The core of a pool cleaner's brush roller carries eight rubber brush rings side by side and turns them. The rings have a 46.8 mm bore and stretch by a millimetre or so; each is 31.15 mm long and has two inner ribs, 3.8 mm wide and opposite each other, to keep it from slipping round.

A driven wheel enters one end and a plug the other, both with spigots of 42.8 mm that reach about 17 mm in. Their shoulders stand 250.4 mm apart. Each spigot has two opposite slots, 7.3 mm wide and 1.3 mm deep, through which the drive passes: 2.5 N m, and 5 N m at peak. The roller runs flooded in chlorinated water. There are two per cleaner, so 20,000 a year.

Every feature this core needs runs along its length, so it is an extrusion cut to 250 mm, with nothing machined. PVC extrudes to a clean profile, is cheap and doesn't mind pool water.

The tube is 48 mm outside, so the rings sit on it with 1.2 mm of stretch. The wall is 2.375 mm, which leaves a bore of 43.25 mm. An extruded bore of this size strays by about 0.25 mm either way: a plain 43 mm bore would give the spigots only 0.2 mm of play, and at 42.75 mm they would no longer go in. So the limits are 43 to 43.5 mm for the bore, and 40.4 to 40.9 mm between the keys, and the model is drawn in the middle of both. The spigots then have 0.2 to 0.7 mm of play.

Two keys inside, 7 mm wide and 1.3 mm high, take the drive. At peak each carries 5,000 / (2 × 20.9) = 120 N on about 1.08 × 17 mm, or 6.5 MPa, and 7.4 MPa in the widest bore, which PVC bears easily.

Two grooves outside, 4 mm wide and 1.3 mm deep, take the rings' ribs. They lie right over the keys, so 2.375 mm of wall is left under them, and 2.25 mm in the widest bore.

The model, in FreeCAD:

```python
"""Roller tube."""

import FreeCAD as App
import Part
from FreeCAD import Vector

# the wall and keys are drawn in the middle of their limits: bore 43 to 43.5, and 40.4 to 40.9 between the keys
TUBE_D, TUBE_WALL, TUBE_X, KEY_W, KEY_H = 48, 2.375, 125, 7, 1.3


def bar(x, width):
    return Part.makeBox(2 * KEY_H, width, 2 * TUBE_X, Vector(x - KEY_H, -width / 2, -TUBE_X))


r = TUBE_D / 2
base = Vector(0, 0, -TUBE_X)
tube = Part.makeCylinder(r, 2 * TUBE_X, base)
tube = tube.cut(Part.makeCylinder(r - TUBE_WALL, 2 * TUBE_X, base))

# keys inside, grooves for the brush rings' ribs outside
tube = tube.multiFuse([bar(x, KEY_W) for x in (r - TUBE_WALL, TUBE_WALL - r)]).removeSplitter()
for x in (r, -r):
    tube = tube.cut(bar(x, KEY_W - 3))

result = tube.removeSplitter()
Part.show(result)
```
